A self-powered data logger, 53.6 mm across and 490.6 mm long, rides on a crawler's mast and must stay dry at 100 m in salt water, 1 MPa outside. Both ends close with plugs whose spigots reach 26 mm in from the tube's end face: 56.8 mm across for the first 13 mm, then tapering to 54.3 mm at 15.5 mm, with a 3 mm O-ring at 20 mm that seals in a 54.5 mm bore. Outside the tube each plug has a shoulder, 64 mm across on one and 62 mm on the other, that stops on the end face. Three M4 threads, evenly spaced, sit in each spigot 9 mm from the face, and 20 housings are built a year.

Logger and two spigots add up to 542.6 mm, so the tube is 543 mm long. I cut it from drawn 6061-T6 tube, 64 mm outside and 54 mm inside, and bore only the ends.

Pressure asks little of a 5 mm wall: 1 × 32 / 5 = 6.4 MPa. The ends need the thickness. Each mouth is opened to 57 mm for 13.5 mm, which leaves 3.5 mm of wall for the countersunk M4 heads.

That wider mouth also lets the O-ring pass the screw holes without touching their edges. It then meets a taper and a 54.5 mm seat that runs to 27 mm. Water pushes both plugs inward, so the screws only hold them in air. The tube is anodised against salt.

The model, in OpenSCAD:

```openscad
// Sonde tube.
// Bored at both ends for the O-rings. z runs along the mast from its pivot, so the end faces lie at 267 and 810.

$fn = 180;

SPIGOT_SCREW = 9;
RELIEF_L = 13.5;
SPIGOT_L = 26;
RELIEF = 1.25;
SONDE_D = 64;
SONDE_U = [267, 810];
SONDE_BORE = 54;
SONDE_SEAT = 54.5;
SONDE_SEAT_L = SPIGOT_L + 1;
CLEAR = 4.5;  // M4
SINK = 8.96;

OUTER_CHAMFER = 0.5;
MOUTH_CHAMFER = 0.8;

function reversed(points) = [for (k = [len(points) - 1 : -1 : 0]) points[k]];

function from_lip(corners, lip, way) = [for (c = corners) [c[0], lip + way * c[1]]];

// Corners of a housing's bore from its lip inward. It is wider where the screws break in, so that the O-ring passes their holes untouched.
function cap_mouth(bore, lip, way) =
    let (r = bore / 2)
    from_lip([
        [r + RELIEF + MOUTH_CHAMFER, 0],
        [r + RELIEF, MOUTH_CHAMFER],
        [r + RELIEF, RELIEF_L],
        [r, RELIEF_L + 2 * RELIEF]
    ], lip, way);

function bore(lip, way) = concat(
    cap_mouth(SONDE_SEAT, lip, way),
    from_lip([
        [SONDE_SEAT / 2, SONDE_SEAT_L],
        [SONDE_BORE / 2, SONDE_SEAT_L + 0.5]
    ], lip, way)
);

// Cuts down from z = 0, with the cone carried on 1 above it.
module countersunk(depth) {
    rotate_extrude()
        polygon([
            [0, 1],
            [SINK / 2 + 1, 1],
            [CLEAR / 2, (CLEAR - SINK) / 2],
            [CLEAR / 2, -depth],
            [0, -depth]
        ]);
}

module sonde_tube() {
    r = SONDE_D / 2;
    difference() {
        rotate_extrude()
            polygon(concat(
                [
                    [r - OUTER_CHAMFER, SONDE_U[0]],
                    [r, SONDE_U[0] + OUTER_CHAMFER],
                    [r, SONDE_U[1] - OUTER_CHAMFER],
                    [r - OUTER_CHAMFER, SONDE_U[1]]
                ],
                bore(SONDE_U[1], -1),
                reversed(bore(SONDE_U[0], 1))
            ));

        for (u = [SONDE_U[0] + SPIGOT_SCREW, SONDE_U[1] - SPIGOT_SCREW], a = [30, 150, 270])
            rotate([0, 0, a])
                translate([r - 0.5, 0, u])
                    rotate([0, 90, 0])
                        countersunk(5);
    }
}

sonde_tube();
```
